Needed: the outer panel of a drone's starboard rear wing, with room for the aileron and its servo. It runs 358 mm from nacelle to removable tip; our printers take 400 mm.

Chord falls from 113.2 to 81 mm, section 13.5% thick with 2% camber. From nacelle to tip the leading edge runs 35.8 mm aft and 8.6 mm up, at 1° incidence. An 8 mm spar, ground to 7.9 mm, lies at 30% chord and runs 40 mm on into the tip. The nacelle has a cable pocket 20.3 × 8.7 mm at 52% chord. The tip's socket there is 18.4 × 4.6 mm, 11 mm deep, held by a 2.2 mm screw from below, 5.5 mm in.

The aileron is 320 mm long, starts 20 mm from the nacelle and turns ±20° on a 2 mm wire at 76% chord. Two 3 × 5 mm bushes hold the wire at the ends. It goes in from the tip's end, where 6 mm of it stand out.

Datum for the linkage: hinge line, 50 mm from the nacelle. The servo, 8 × 23.5 × 18 mm, has its shaft 36 mm ahead, its case starting 3.5 mm outboard. It must come out from below, with its plug, 20 × 8 × 3 mm mated.

Level flight puts 6 N on panel and tip. 40 per year.

The load is small; the work is in fitting a hinge and a servo into a section 11 to 15 mm thick. Powder-printed PA12 forms all the pockets in one piece, standing on its root. With spigot and tongue it is 373 mm long, inside the printer's 400.

Skins are 0.8 mm ahead of 70% chord, with two 1.2 mm ribs and upright webs to the spar. Behind that the section stays solid up to the aileron's cove, which gives the 3.1 mm bush seats and the wire's hole full material.

A lug 4 mm wide supports the wire at mid-span, so it can't bow over 320 mm.

The servo's pocket opens downward inside a recess for a screwed cover. Beside it is a bay for the plug, so the servo unplugs without pulling the loom. A 5 mm spigot fits the nacelle. The 18 × 4.2 × 10 mm tongue carries the tip and has a 1.7 mm pilot hole for its screw.

CAD program (CadQuery, mm):

```python
"""Starboard rear outer panel, in the aircraft's axes: x to port from the centre line, y aft from the nose, z up from the feet.

It is built to port and mirrored at the end. Its nacelle end then lies at x = -442, and the linkage's datum at (-492, 873.8, 215).
"""

import math
import cadquery as cq

REAR_POD_X = 409
LEAD, SWEEP, CHORD, TAPER, HEIGHT, RISE, INCIDENCE, SKIN = 742, 0.1, 153, -0.09, 203, 0.024, 1, 0.8  # rear wing
THICKNESS, CAMBER, TRAILING_EDGE = 0.135, 0.02, 1.0  # section
BOND, PLAY = 0.15, 0.3  # a side, between printed pieces: the glue line, and the gap of those that come apart
SPAR_SHARE = 0.3
WAY_SHARE = 0.52
HINGE_SHARE = 0.76
SPAR_BORE = 8
TUBE_PLAY = 0.1
RIB = 1.8
INNER_RIB = 1.2
SPAR_WEB = 1.2
POD_STUB = 33
REAR_TIP_JOINT = 800
OUTER_WAY, TIP_WAY = (18, 6.4), (12, 4.2)  # cable ways; here the first runs through the root and the second through the ribs
PILOT_D = 1.7  # for the 2.2 tapping screws
HINGE_BUSH_D, HINGE_BUSH_LENGTH = 3, 5
SURFACE_SPAN = (462, 782)
SURFACE_GAP = 0.4
HORN_IN = 30
WIRE_D = 2
WIRE_SEAT = 6
HINGE_LUG, HINGE_LUG_RADIUS = 4, 2.1  # it carries the hinge wire at mid-span
TIP_TONGUE = (18, 4.2, 10)
TIP_SCREW_IN = 5.5
TIP_SCREW_SEAT = 3.5
WING_SERVO = (8, 23.5, 18)
WING_SERVO_Z = 0.6
SURFACE_LINK = 36
SERVO_COVER, SERVO_COVER_SCREWS = (-29, 30, -43, -14), ((-20, -35), (26, -35))
PLUG_BAY = (-27, 14, -29, -15.5)
PLUG_BAY_ROOF = 3.6
WING_PLUG_AT = (-15, -22)
ARM_GAP, ARM_THICK = 0.5, 3


def block(plane, x0, x1, y0, y1, z0, z1):
    return cq.Workplane(plane).transformed(offset=(x0, y0, z0)).box(x1 - x0, y1 - y0, z1 - z0, centered=False)


def bar(start, end, d):
    return cq.Solid.makeCylinder(d / 2, (end - start).Length, start, end - start)


def foil(chord, thick, camber=0.0, inset=0.0, cut=1.0, edge=TRAILING_EDGE):
    """A four-digit section as (aft, up), from the upper trailing edge round the nose; cut ends it at that share of the chord."""
    def point(t):
        s = cut * t * t * (1.5 - 0.5 * t * t)
        half = 5 * thick * (0.2969 * math.sqrt(s) - 0.126 * s - 0.3516 * s ** 2 + 0.2843 * s ** 3 - 0.1036 * s ** 4) + edge * s / 2
        return cq.Vector(chord * s, 4 * camber * chord * s * (1 - s) + math.copysign(half, t))
    points = []
    for k in range(10, -11, -1):
        share = k / 10
        if abs(k) < 10:
            way = (point(share + 0.001) - point(share - 0.001)).normalized()
        else:
            way = (point(share) - point(share * 0.95)).normalized() * share
        points.append(point(share) + cq.Vector(way.y, -way.x) * inset)
    return [(p.x, p.y) for p in points]


def wing_chord(x):
    return CHORD + TAPER * x


def wing_point(x, aft, up=0.0):
    tilt = math.radians(INCIDENCE)
    return cq.Vector(x, LEAD + SWEEP * x + aft * math.cos(tilt) + up * math.sin(tilt),
                     HEIGHT + RISE * x - aft * math.sin(tilt) + up * math.cos(tilt))


def mean_line(x, share):
    """The point midway between the skins at that share of the chord."""
    chord = wing_chord(x)
    return wing_point(x, share * chord, 4 * CAMBER * chord * share * (1 - share))


def wing_wire(x, inset=0.0, cut=1.0):
    chord = wing_chord(x)
    points = [wing_point(x, *p) for p in foil(chord, THICKNESS * chord, CAMBER, inset, cut)]
    return (
        cq.Workplane("YZ", origin=(x, 0, 0))
        .spline([(p.y, p.z) for p in points], parameters=list(range(len(points))))
        .close()
        .val()
    )


def wing_body(start, end, inset=0.0, cut=1.0):
    return cq.Workplane(obj=cq.Solid.makeLoft([wing_wire(x, inset, cut) for x in (start, end)], True))


def spar_point(x):
    through = mean_line(REAR_POD_X, SPAR_SHARE)
    return through + cq.Vector(1, SWEEP + SPAR_SHARE * TAPER, RISE) * (x - through.x)


def spar_way():
    return (spar_point(100) - spar_point(0)).normalized()


def chord_spot(x, share):
    """On the mean line: z outboard along the spar, x aft, y up."""
    way, aft = spar_way(), wing_point(x, 1) - wing_point(x, 0)
    return cq.Plane(mean_line(x, share), aft - way * aft.dot(way), way)


def hinge_spot():
    """On the hinge line at the horn: x outboard along the hinge, y aft, z up."""
    x = SURFACE_SPAN[0] + HORN_IN
    way = (mean_line(x + 100, HINGE_SHARE) - mean_line(x, HINGE_SHARE)).normalized()
    return cq.Plane(mean_line(x, HINGE_SHARE), way, way.cross(wing_point(x, 1) - wing_point(x, 0)))


def spar_hole(start, end, d):
    return bar(spar_point(start), spar_point(end), d - TUBE_PLAY + 2 * BOND)


def spar_webs(start, end, d):
    """Upright webs that bond both skins to the spar; they leave a glue line, so that the ribs alone locate it."""
    plane = cq.Plane(spar_point(start), (0, 0, 1), spar_way())
    web = block(plane, -20, 20, -SPAR_WEB / 2, SPAR_WEB / 2, 0, end - start)
    return web.cut(spar_hole(start - 1, end + 1, d + BOND))


def cable_way(x, start, end, size, grow=0.0):
    """A slot through the rib at x, from start to end along the spar."""
    return (
        cq.Workplane(chord_spot(x, WAY_SHARE))
        .workplane(offset=start)
        .slot2D(size[0] + 2 * grow, size[1] + 2 * grow)
        .extrude(end - start)
    )


SPIGOT_WALL, SPIGOT_LENGTH = 1, 5


def nose_radius(along):
    """Half the wing's thickness on the hinge line, that far from the horn."""
    return 0.0342 * wing_chord(SURFACE_SPAN[0] + HORN_IN + along) + 0.38


SERVO_FACE = ARM_THICK + ARM_GAP  # from the linkage's inboard face, along the hinge
SERVO_NOSE = 5.75  # from the shaft to the front of the case

start, end = REAR_POD_X + POD_STUB, REAR_TIP_JOINT
hinge = hinge_spot()
first, last = -HORN_IN, SURFACE_SPAN[1] - SURFACE_SPAN[0] - HORN_IN  # both ends of the control surface, along the hinge from its horn
stations = (610, 705)
x0, x1, y0, y1 = SERVO_COVER
thick, long, high = WING_SERVO
floor, nose = WING_SERVO_Z - thick / 2, -SURFACE_LINK - SERVO_NOSE


def hinge_bar(x_start, x_end, d):
    """A bar along the hinge."""
    return bar(hinge.toWorldCoords((x_start, 0, 0)), hinge.toWorldCoords((x_end, 0, 0)), d)


# The wing's body, with the root's spigot and the tip's tongue
panel = (
    wing_body(start, end)
    .union(cable_way(start, -SPIGOT_LENGTH, 1, OUTER_WAY, SPIGOT_WALL))
    .union(cable_way(end, -1, TIP_TONGUE[2], TIP_TONGUE))
)

# The hollow between the skins, less ribs, spar webs and the servo's surround
hollow = wing_body(start + RIB, end - 3, SKIN, 0.7)
for x in stations:
    hollow = hollow.cut(block("XY", x - INNER_RIB / 2, x + INNER_RIB / 2, 0, 1000, 150, 260))
hollow = (
    hollow
    .cut(spar_webs(start, end, SPAR_BORE))
    .cut(block(hinge, x0 - 1.45, x1 + 1.45, y0 - 1.45, y1 + 1.45, -20, 20))
)
panel = panel.cut(hollow)

# Spar, cable ways and the tip's screw
panel = panel.cut(spar_hole(start - 2, end + 2, SPAR_BORE)).cut(cable_way(start, -8, 8, OUTER_WAY))
for x in stations:
    panel = panel.cut(cable_way(x, -8, 8, TIP_WAY))
tip = chord_spot(end, WAY_SHARE)
panel = panel.cut(bar(tip.toWorldCoords((0, -TIP_SCREW_SEAT, TIP_SCREW_IN)),
                      tip.toWorldCoords((0, 8 - TIP_SCREW_SEAT, TIP_SCREW_IN)), PILOT_D))

# Room for the control surface and its round nose
surface_start, surface_end = first - SURFACE_GAP, last + SURFACE_GAP
hinge_cone = (
    cq.Workplane(hinge)
    .polyline([(surface_start, 0), (surface_end, 0),
               (surface_end, nose_radius(surface_end) + 0.5), (surface_start, nose_radius(surface_start) + 0.5)])
    .close()
    .revolve(360, (0, 0), (1, 0))
)
panel = panel.cut(block(hinge, surface_start, surface_end, -2.6, 50, -20, 20)).cut(hinge_cone)

# The panel's lug round the wire
r = HINGE_LUG_RADIUS
lug_side = cq.Plane(hinge.toWorldCoords(((first + last) / 2 - HINGE_LUG / 2, 0, 0)), hinge.yDir, hinge.xDir)
hinge_lug = (
    cq.Workplane(lug_side)
    .moveTo(-6, -r)
    .lineTo(0, -r)
    .threePointArc((r, 0), (0, r))
    .lineTo(-6, r)
    .close()
    .extrude(HINGE_LUG)
)
panel = panel.union(hinge_lug)

# Servo cover
servo_cover_zone = (
    block(hinge, x0 - PLAY, x1 + PLAY, y0 - PLAY, y1 + PLAY, floor - 10, floor)
    .edges(cq.selectors.ParallelDirSelector(hinge.zDir))
    .fillet(3)
)
panel = panel.cut(servo_cover_zone)

# Hinge wire and bushes
panel = panel.cut(hinge_bar(first - WIRE_SEAT - PLAY, end - SURFACE_SPAN[0] - HORN_IN + WIRE_SEAT, WIRE_D + 0.1))
for mouth, way in ((surface_start, -1), (surface_end, 1)):
    panel = panel.cut(hinge_bar(mouth - way, mouth + way * HINGE_BUSH_LENGTH, HINGE_BUSH_D + 0.1))

# Servo, plug bay and the cover's screws
cover_screws = (
    cq.Workplane(hinge)
    .workplane(offset=floor - 1)
    .pushPoints(SERVO_COVER_SCREWS)
    .circle(PILOT_D / 2)
    .extrude(5 - (floor - 1))
)
panel = (
    panel
    .cut(block(hinge, SERVO_FACE - BOND, SERVO_FACE + high + BOND, nose - BOND, nose + long + BOND, floor - 1, floor + thick))
    .cut(block(hinge, SERVO_COVER_SCREWS[0][0] + 3, SERVO_FACE, nose, PLUG_BAY[2] + 1, floor - 1, floor + thick))
    .cut(block(hinge, *PLUG_BAY, floor - 1, PLUG_BAY_ROOF))
    .cut(block(hinge, x0 - 3, x0 + 3, WING_PLUG_AT[1] - 4.5, WING_PLUG_AT[1] + 4.5, PLUG_BAY_ROOF - 4, PLUG_BAY_ROOF))  # the harness' socket passes here
    .cut(cover_screws)
)

result = panel.mirror("YZ")
```
